Two folding blades have to be carried on top of a drone motor, each free to swing about an upright pivot 22 mm from the shaft. The hub stands on the motor's 31 mm boss (z = 0), centred by a 13.94 mm shaft head 2 mm high and held by two M4 threads on a 23 mm circle, at right angles to the pivots; each blade has an eye 22 mm across and 8 mm high with an 8 mm bore, and a spring washer squeezed to 0.6 mm lies between it and a top plate held by an M4 screw on each pivot's axis. At 4,500 rpm each blade pulls outward with about 1,150 N at the middle of its eye, while the pair lifts 60 N and takes 2 N m. We make 1,200 a year, for outdoor use.

The blades' pull decides this part. If a pivot post stood alone, 1,150 N acting 4 mm above its foot would bend it with 4.6 N m. A 7.8 mm post with an M4 thread through it has a section modulus of 43 mm³, so the stress is 107 MPa. 7075 carries that easily, and the top plate ties the posts as well.

I mill posts and plate from one block, so no joint sits in the path of that pull. Posts, centre bore and threads come from one set-up, which keeps the pivots true to the shaft.

The plate is 5 mm thick, 68 mm long and 22 mm wide, as wide as the blade eyes. It swells to 33 mm round the middle to cover the motor's boss. The posts stand 8.6 mm high: the eye's 8 mm plus 0.6 mm. The top plate stops on them, so the washer's squeeze is set by the part and not by how hard someone tightens the screw.

The part in CadQuery (millimetres):

```python
"""Propeller hub. z = 0 lies on the bell."""

from math import cos, radians, sin
import cadquery as cq

CLEAR = {3: 3.4, 4: 4.5}
SHAFT_HEAD_D = 14
BELL_TOP = 41
BELL_BOSS_D = 31
HUB_PCD, HUB_T, HUB_L, HUB_W = 23, 5, 68, 22
PIVOT_R = 22
POST_D = 8
EYE_H = 8
WASHER_GAP = 0.6
PIVOT_PLAY = 0.2
CAP_Z = BELL_TOP + HUB_T + EYE_H + WASHER_GAP


def polar(r, angle):
    return r * cos(radians(angle)), r * sin(radians(angle))


def ring_of(r, angles):
    return [polar(r, a) for a in angles]


HUB_SCREWS, PIVOTS = ring_of(HUB_PCD / 2, (90, 270)), ring_of(PIVOT_R, (0, 180))

HUB_POST_H, HUB_TAP = CAP_Z - BELL_TOP - HUB_T, 4

plate = (
    cq.Workplane("XY")
    .slot2D(HUB_L, HUB_W)
    .extrude(HUB_T)
    .union(cq.Workplane("XY").circle(BELL_BOSS_D / 2 + 1).extrude(HUB_T))
    .edges("|Z")
    .filter(lambda e: abs(e.Center().x) < BELL_BOSS_D / 2)
    .fillet(8)
)

posts = (
    cq.Workplane("XY", origin=(0, 0, HUB_T))
    .pushPoints(PIVOTS)
    .circle((POST_D - PIVOT_PLAY) / 2)
    .extrude(HUB_POST_H)
    .faces(">Z")
    .edges()
    .chamfer(0.4)
)

result = (
    plate.union(posts)
    .faces(">Z")
    .workplane(origin=(0, 0, 0))
    .hole(SHAFT_HEAD_D)
    .pushPoints(HUB_SCREWS)
    .hole(CLEAR[4])
    .pushPoints(PIVOTS)
    .hole(HUB_TAP)
)
```
